- Keeps two 3 mm cheek plates parallel at the drive end of a narrow belt conveyor. Two per conveyor, 60 a year.
- The plates' inner faces are 85 mm apart. Each has a 9 mm hole at both stays for an M8 x 12 screw from outside.
- Datum: the drive drum's axis. The first stay lies 51 mm straight below it. The second lies 54 mm below and 88 mm toward the conveyor.
- The belt's outside runs round the drum at 33 mm radius.
- The conveyor's beam passes over the second stay, with its underside 45 mm below the drum's axis.
- Light load: the plates are clamped against it, and people lean on them. The area is wiped down daily.

The job is to hold a distance, so the length matters and little else does. The stay is a piece of 304 round bar, faced to 85 mm and tapped M8 at both ends in a lathe.

The diameter is 16 mm, and the second stay decides it. Its axis lies 54 - 45 = 9 mm under the beam, so a radius of 8 mm leaves 1 mm. A 20 mm bar would hit the beam. At the first stay there are 51 - 33 - 8 = 10 mm to the belt.

Around an M8 thread, 16 mm leaves a 4 mm wall and a flat ring for the plate to sit on. The screws reach 9 mm in after the plate, and the full thread is 12 mm deep, so they clamp before they bottom. Both ends have a small chamfer. The piece is the same at either end and in either place.

CAD program (build123d, mm):

```python
"""Cheek stay, drawn along z. The origin is the centre of one end, not the drum's axis."""

from build123d import *

RIGHT, BACK, UP = Vector(1, 0, 0), Vector(0, 1, 0), Vector(0, 0, 1)
DOWN = -UP
G18, G12 = 9.73, 20.96  # ISO 228 G1/8 and G1/2
PITCH = {3: 0.5, 4: 0.7, 5: 0.8, 6: 1, 8: 1.25, 10: 1.5, 12: 1.75, 14: 2, 16: 2, 20: 1.5, 36: 1.5, G18: 0.907, G12: 1.814}
STAY_D = 16
CROSS_W = 85


def at(origin, z=UP, x=None):
    """A place whose z axis, and x axis if it matters, point as given."""
    return Plane(origin=origin, z_dir=z, x_dir=x if x is not None else RIGHT if z.X == 0 else BACK if z.Y == 0 else UP).location


def boss(points, way, d, length, mode=Mode.ADD):
    with Locations([at(p, way) for p in points]):
        Cylinder(d / 2, length, align=(Align.CENTER, Align.CENTER, Align.MIN), mode=mode)


def drill(points, way, d, depth):
    boss(points, way, d, depth, Mode.SUBTRACT)


def tap(points, way, d, depth):
    """Blind threads, with the core hole three pitches deeper."""
    drill(points, way, d, depth)
    drill(points, way, round(d - PITCH[d] + 0.01, 1), depth + 3 * PITCH[d])


def outline(plane, corners):
    with BuildSketch(plane) as sketch:
        with BuildLine():
            Polyline(corners, close=True)
        make_face()
    return sketch.sketch


def turned(corners, mode=Mode.ADD):
    """A body of revolution about z, from (diameter, z) corners."""
    revolve(outline(Plane.XZ, [(d / 2, z) for d, z in corners]), Axis.Z, mode=mode)


d = STAY_D
length = CROSS_W

with BuildPart() as post:
    turned([(0, 0), (d - 1, 0), (d, 0.5), (d, length - 0.5), (d - 1, length), (0, length)])
    tap([(0, 0, 0)], UP, 8, 12)
    tap([(0, 0, length)], DOWN, 8, 12)

result = post.part
```
